A vibrating toy cricket needs 300,000 heads a year, each carrying two self-adhesive 5 mm eyes and a pair of feelers made of one folded 0.5 mm strand, whose stems leave forward 1.9 mm apart and may be pulled with 70 N. With x forward and z up from the middle of the underside of the solar panel on its back, the head meets the body at x 15.2, on a face 9.6 mm wide that leans 1° and reaches down to z -7.9; behind it a socket 2.84 mm wide, with a round floor at z -5.62 and a flat roof at z -2.88, runs back past x 5. The panel, glued on the body, ends at x 15 and its resin is 2.2 mm high at x 12.7, give or take some tenths; the head must keep that edge from lifting, and our tools have no side slides.

I mould the head in ABS with the tool opening along x. Socket, feelers and panel edge all lie in that line, so no slide is needed.

A tongue 2.6 mm wide reaches back to x 5.8. Its round underside and flat top stop the head from turning, 0.12 mm of play lets it enter, and its tip is chamfered as a lead-in. Nothing in its shape keeps it from sliding out again, so the head is glued to the body, and that glue must also hold the 70 N when the feelers are pulled.

Above, a tab reaches 2.3 mm over the panel. It stands 0.4 mm clear of the resin, because that height varies. So it is the panel's glue that keeps the edge down; the tab only catches it, about 0.4 mm up, should the glue let go. As drawn, the head therefore misses the need to keep that edge from lifting: once it is on, a drop of gap-filling glue must go in between tab and resin.

The face has two 0.65 mm holes with lead-ins on the inside, where the strand is threaded. The web between them, 1.25 mm wide and 0.65 mm at the mouths of the lead-ins, catches the fold, so a pull on both feelers bears on plastic and not only on glue. One feeler pulled alone would draw the other in through its hole: at a friction of 0.25, half a turn round the web leaves about 32 of the 70 N, which a drop of glue round the fold must hold. 70 N is still to be tested, on one feeler as well as on both, with the head glued to its body.

The eyes get flats turned 25° forward and 4° down. Behind the face the head is hollow, with walls of about 1.2 mm at the neck.

The part in build123d (millimetres):

```python
"""Head."""

import functools
from math import cos, radians, sin, tan
from build123d import *

DRAFT = 1
SIDES = (1, -1)  # left, right
LOW = (Align.CENTER, Align.CENTER, Align.MIN)
PANEL_L = 30
SEAT = PANEL_L / 2 + 0.2  # head and tail stand this far from the panel's middle
LEAN = 0.96  # draws a section's flanks in from its widest line, to match the body's
HEAD_ROWS = [(14.9, 4.85, -7.9, 0.3, 3.35), (16.5, 4.7, -7.65, 0.3, 3.25), (18, 4.35, -7.05, 0.2, 3.05),
             (19.5, 3.8, -6, 0.1, 2.65), (20.8, 3.1, -4.5, 0, 2), (21.6, 2.25, -3.05, -0.1, 1.3),
             (22.05, 1.25, -1.75, -0.2, 0.6), (22.2, 0.35, -0.7, -0.3, 0)]
SKULL_ROWS = [(14.8, 3.7, -6.7, 0.2, 2.15), (16.5, 3.3, -6.4, 0.2, 2.05), (18.5, 2.4, -5.3, 0, 1.7),
              (20.3, 1.7, -3.4, -0.2, 1.1)]  # its hollow
BROW = 2.7  # fullness of the head's upper half
TAB_ROWS, TAB_R = [(12.7, 3.6, 2.6, 3.5), (SEAT, 3.7, 2.15, 3.55), (17.8, 3.3, 2.25, 2.85)], 0.25  # over the panel: x, width, underside, top
TAB_TIP_R = 0.2
TONGUE_W = 2.6
TONGUE_Z = -4.2
TONGUE_TOP = -3
TONGUE_END = 5.8
LEAD_IN = 0.3
CHIN_RIB = 1.2
EYE_X, EYE_Y, EYE_Z, EYE_TURN, EYE_DIP = 18.7, 3.6, -1, 25, 4  # middle of a seat; it looks a little forward and down
FEELER_HOLE = 0.65
FEELER_Y = 0.95
FEELER_Z = -0.3
FEELER_STRAIGHT = 4.8
SEAM = Plane((SEAT, 0, 0), x_dir=(0, 1, 0), z_dir=(cos(radians(DRAFT)), 0, -sin(radians(DRAFT))))  # between body and head


def polar(length, angle):
    return Vector(length * cos(radians(angle)), length * sin(radians(angle)))


def hull(rows, top=1):
    """A smooth solid along x through rows; top: 1 is nearly an ellipse, more is fuller."""
    with BuildPart() as solid:
        for x, half, low, waist, high in rows:
            with BuildSketch(Plane.YZ.offset(x)):
                with BuildLine():
                    for z, weight, y in ((low, 1, half), (high, top, -half)):
                        pull = waist + (z - waist) * (1 + 1 / (3 * weight))
                        if z == waist:
                            Line((y, waist), (-y, waist))
                        else:
                            Bezier((y, waist), (LEAN * y, pull), (-LEAN * y, pull), (-y, waist), weights=[1, weight, weight, 1])
                make_face()
        loft()
    return solid.part


def u_section(x, width, floor, top, draft=0):
    """A round-bottomed section across the tongue at x."""
    flank = polar(width / 2, -draft) + Vector(0, floor + width / 2)
    rim = flank.X + (top - flank.Y) * tan(radians(draft))
    with BuildSketch(Plane.YZ.offset(x)) as section:
        with BuildLine():
            ThreePointArc((-flank.X, flank.Y), (0, floor), flank)
            Polyline(flank, (rim, top), (-rim, top), (-flank.X, flank.Y))
        make_face()
    return section.sketch


def eye_seat(side):
    """The flat that an eye sits on: z out of the head, y upward."""
    out = polar(1, side * (90 - EYE_TURN)) - Vector(0, 0, tan(radians(EYE_DIP)))
    return Plane((EYE_X, side * EYE_Y, EYE_Z), x_dir=Vector(0, 0, 1).cross(out), z_dir=out)


FEELER_HOLES = [Pos(SKULL_ROWS[-1][0], side * FEELER_Y, FEELER_Z) * Rot(0, 90, 0) for side in SIDES]  # from inside the face


def head_room():
    """The hollow of the head, round the root of the tongue and its rib, with the lead-ins of the feelers' holes."""
    with BuildPart() as room:
        add(hull(SKULL_ROWS, BROW))
        add(tongue(), mode=Mode.SUBTRACT)
        with BuildSketch(Plane.YZ.offset(SKULL_ROWS[0][0])):
            with Locations((0, TONGUE_Z)):
                Rectangle(CHIN_RIB, -TONGUE_Z, align=(Align.CENTER, Align.MAX))
        extrude(amount=SKULL_ROWS[-1][0] - SKULL_ROWS[0][0], taper=-DRAFT, mode=Mode.SUBTRACT)
        with Locations(*FEELER_HOLES):
            Cone(FEELER_HOLE / 2 + LEAD_IN, FEELER_HOLE / 2, LEAD_IN, align=LOW)
    return room.part


def tongue():
    """Round below and flat on top, so that the head can't turn; it tapers to a lead-in."""
    with BuildPart() as bar:
        for x in (TONGUE_END, SKULL_ROWS[-1][0]):
            less = (SEAT - x) * tan(radians(DRAFT / 2))
            add(u_section(x, TONGUE_W - 2 * less, TONGUE_Z - TONGUE_W / 2 + less, TONGUE_TOP - less))
        loft()
        chamfer(bar.faces().sort_by(Axis.X)[0].edges(), LEAD_IN)
    return bar.part


@functools.cache
def make_head():
    with BuildPart() as head:
        add(hull(HEAD_ROWS, BROW))
        split(bisect_by=SEAM)
        for side in SIDES:
            split(bisect_by=eye_seat(side), keep=Keep.BOTTOM)
        add(head_room(), mode=Mode.SUBTRACT)
        add(tongue().split(SEAM, keep=Keep.BOTTOM))
        # Tab over the panel's front edge
        for x, width, low, high in TAB_ROWS:
            with BuildSketch(Plane.YZ.offset(x)):
                with Locations((0, (low + high) / 2)):
                    RectangleRounded(width, high - low, TAB_R)
        loft(ruled=True)
        fillet(head.faces().filter_by(Axis.X).sort_by_distance((TAB_ROWS[0][0], 0, TAB_ROWS[0][3]))[0].edges(), TAB_TIP_R)
        with Locations(*FEELER_HOLES):
            Cylinder(FEELER_HOLE / 2, FEELER_STRAIGHT, align=LOW, mode=Mode.SUBTRACT)
    return head.part


result = make_head()
```
